A turning shaft, 10 mm in diameter, carries a soldering head that may float 6 mm upward. Design the piece fixed to the shaft's end, on which the head rests and is guided.

Take the shaft's axis and the head's upper plate as origin, with y rearward.

- The head's upper plate rests at z 0; its lower plate is at z −33 and must stop the float after 6 mm.
- A 13 mm spring stands round the shaft at z 0 and lifts the head.
- A guide rail, 9 mm wide and 47 mm long, stands upright behind the shaft. Its back is at y 13.5, its M3 screws at z −3.5 and −23.5.
- The shaft ends at z −26. It has a flat 0.5 mm deep from z −2 to −24, 120° clockwise from x seen from above.
- Two 8 mm rods of the head pass at x ±22, y 0.

It transmits up to 1.1 N·m and carries 36 N. 300 a year.

The height comes first: 33 mm between the head's plates less 6 mm of float leaves a hub 27 mm high. Its two end faces are then the stops, and the upper one also carries the spring.

A body 28 mm in diameter leaves 9 mm of wall round the reamed 10.02 mm bore, enough for M4 threads, and 4 mm of air to the rods. At the rear a 13 mm wide pad holds the rail in a groove 9.05 mm wide and 1 mm deep. The groove keeps the rail upright, so the two M3 screws only hold it. It is cut square to the end faces.

Two M4 set screws press on the shaft's flat. At 1.5 N·m each pushes with about 1,900 N. With friction of 0.15 at the bore's 5 mm radius, the pair holds 2.8 N·m, above the 1.1 needed, and far more than 36 N lengthways. The hub is milled from 6061-T6, which keeps the turning mass low.

CAD program (build123d, mm):

```python
"""Head hub. A pad at the rear carries the cushion's rail in a groove."""

import math
from collections import namedtuple
from build123d import *

Y = Vector(0, 1, 0)
Z = Vector(0, 0, 1)
CUT = Mode.SUBTRACT


def grid(xs, ys, zs):
    """Every combination of the given coordinates; a number stands for a list of one."""
    xs, ys, zs = ([v] if isinstance(v, (int, float)) else v for v in (xs, ys, zs))
    return [Vector(x, y, z) for x in xs for y in ys for z in zs]


def pair(half, middle=0):
    return [middle - half, middle + half]


def row(count, pitch, middle=0):
    return [middle + pitch * (k - (count - 1) / 2) for k in range(count)]


def polar(radius, degrees):
    return Vector(radius * math.cos(math.radians(degrees)), radius * math.sin(math.radians(degrees)))


LEAD_IN = 0.5
RUN = 0.05  # play of running and locating fits
Rail = namedtuple("Rail", "width height pitch top gap block_w block_l holes deep sunk")
RAIL_9 = Rail(9, 6.5, 20, 10, 2, 20, 39.9, grid(pair(8), pair(7.5), 0), 3, 3.5)  # MGN9H
KEY_DEEP = 1
R_SHAFT_D = 10
R_FLAT = -120
HUB_D = 28
HUB_H = 27
HUB_SET_ZS = (-6, -15)
CUSHION_RAIL_L = 47
CUSHION_RAIL_Y = 13.5


def outline(*corners):
    """A face through corners (x, y), or (x, y, radius) where one is rounded."""
    points, runs = [Vector(c[0], c[1]) for c in corners], []
    for k, here in enumerate(points):
        radius = corners[k][2] if len(corners[k]) > 2 else 0
        back, on = (points[k - 1] - here).normalized(), (points[(k + 1) % len(points)] - here).normalized()
        half = math.radians(back.get_angle(on)) / 2
        reach = radius / math.tan(half) if radius else 0
        runs.append((here + back * reach, here + (back + on).normalized() * (radius / math.sin(half) - radius) if radius else None, here + on * reach))
    edges = []
    for (start, middle, end), after in zip(runs, runs[1:] + runs[:1]):
        if middle is not None:
            edges.append(Edge.make_three_point_arc(start, middle, end))
        if (after[0] - end).length > 1e-6:
            edges.append(Edge.make_line(end, after[0]))
    face = Face(Wire(edges))
    return face if face.normal_at().Z > 0 else -face


def rectangle(x0, x1, y0, y1, radius=0):
    return outline((x0, y0, radius), (x1, y0, radius), (x1, y1, radius), (x0, y1, radius))


def block(x0, x1, y0, y1, z0, z1, mode=Mode.ADD):
    with Locations((x0, y0, z0)):
        Box(x1 - x0, y1 - y0, z1 - z0, align=Align.MIN, mode=mode)


def aim(point, way):
    """The place whose -z points along way: a screw there goes that way into the work."""
    return Plane(point, z_dir=-Vector(way)).location


def aimed(points, way, shift=0):
    return [aim(p + Vector(way) * shift, way) for p in points]


def spun(*profile):
    """A solid of revolution about z through corners (radius, z)."""
    return Solid.revolve(Plane.XZ * outline(*profile), 360, Axis.Z)


def set_in(solid, places, mode=Mode.ADD):
    add([place * solid for place in places], mode=mode)


def hole(points, way, *profile):
    """Holes from points along way, through corners (diameter, depth)."""
    set_in(spun((0, 0), *((d / 2, -deep) for d, deep in profile), *([(0, -profile[-1][1])] if profile[-1][0] else [])), aimed(points, way), CUT)


def drilled(points, way, d, depth, blind=False):
    hole(points, way, (d, 0), (d, depth), *[(0, depth + 0.3 * d)] * blind)


def bored(points, way, d, depth):
    hole(points, way, (d + 2 * LEAD_IN, 0), (d, LEAD_IN), (d, depth))


def tapped_through(points, way, d, thickness):
    drilled(points, way, d, thickness)


def rail_holes(rail, length, middle=0):
    return row(int((length - 12) // rail.pitch) + 1, rail.pitch, middle)


CUSHION_RAIL_SCREWS = grid(0, CUSHION_RAIL_Y, rail_holes(RAIL_9, CUSHION_RAIL_L, -HUB_H / 2))

pad, face = RAIL_9.width / 2 + 2, CUSHION_RAIL_Y + KEY_DEEP
with BuildPart() as hub:
    with BuildSketch() as plan:
        Circle(HUB_D / 2)
        add(rectangle(-pad, pad, 0, face))
        fillet([v for v in plan.vertices() if abs(abs(v.X) - pad) < 1e-6 and 0 < v.Y < face - 1], 3.2)
    extrude(amount=-HUB_H)
    block(*pair((RAIL_9.width + RUN) / 2), CUSHION_RAIL_Y, face, -HUB_H, 0, CUT)
    bored([Vector()], -Z, R_SHAFT_D + 0.02, HUB_H)
    tapped_through(CUSHION_RAIL_SCREWS, -Y, 3, CUSHION_RAIL_Y)
    tapped_through([polar(HUB_D / 2, R_FLAT) + Z * z for z in HUB_SET_ZS], -polar(1, R_FLAT), 4, HUB_D / 2)

result = hub.part
```
